- Holds a wire cutter's upright post on a moving bar, and lets a fitter set the cutter 5 mm further back.
- Datum: the bar's top, and the post's front face with the cutter in its foremost place.
- Bar: two M5 threads, 13 mm either side of the middle and 16 mm in front of the post's face. The screws carry washers 10 mm across.
- Post: 35 mm wide and 12 mm thick, with an upright slot 6.6 mm wide from 10 to 122 mm above the bar. It must not turn once set.
- The wire pulls with up to 30 N, level, 153 mm above the bar. The cutting force stays inside the cutter.
- Needed: 200 a year, among oil and copper scraps.

An angle does the job: a toe on the bar and an upright against the post. I mill it in one piece from S235 and plate it. A folded bracket would have a bend radius just where the post has to seat.

The upright is 44 mm wide, 10 mm thick and 50 mm high. Two M6 screws, at 19 and 38 mm, pass through the post's slot, so it can slide but not turn. At the lower screw the wire's moment is 30 × 134 = 4,020 N mm. About 33 mm of width is left there, which gives some 7 N/mm².

The toe is 8 mm thick and reaches 28 mm forward. Its two slots are 5.5 mm wide with 5 mm of travel, which gives the setting range. In the foremost place the washers clear the upright by 1 mm; in the rearmost they still lie wholly on the toe.

CAD program (CadQuery, mm):

```python
"""Cutter foot."""

import cadquery as cq

BOTH = (-1, 1)
CLEAR = {3: 3.4, 4: 4.5, 5: 5.5, 6: 6.6, 8: 9, 10: 11, 12: 13.5}
COUNTERBORE = {3: 6.5, 4: 8, 5: 9.5, 6: 11, 8: 14, 10: 18, 12: 20}

FOOT_T, TOE_T, TOE_L, TOE_SLOT, POST_CLAMP_SINK = 10, 8, 28, 5, 3
FOOT_HOLES = [(s * 13, -16) for s in BOTH]
POST_CLAMP_HOLES = [(0, z) for z in (19, 38)]


def make_cutter_foot():
    part = (
        cq.Workplane("YZ")
        .polyline([(0, 0), (-TOE_L, 0), (-TOE_L, TOE_T), (-FOOT_T, TOE_T), (-FOOT_T, 50), (0, 50)])
        .close()
        .extrude(22, both=True)
    )
    # they set the cutter fore and aft
    part = (
        part.copyWorkplane(cq.Workplane("XY"))
        .pushPoints([(x, y - TOE_SLOT / 2) for x, y in FOOT_HOLES])
        .slot2D(TOE_SLOT + CLEAR[5], CLEAR[5], 90)
        .cutBlind(TOE_T)
    )
    return (
        part.copyWorkplane(cq.Workplane("XZ", origin=(0, -FOOT_T, 0)))
        .pushPoints(POST_CLAMP_HOLES)
        .cboreHole(CLEAR[6], COUNTERBORE[6], POST_CLAMP_SINK)
    )


result = make_cutter_foot()
```
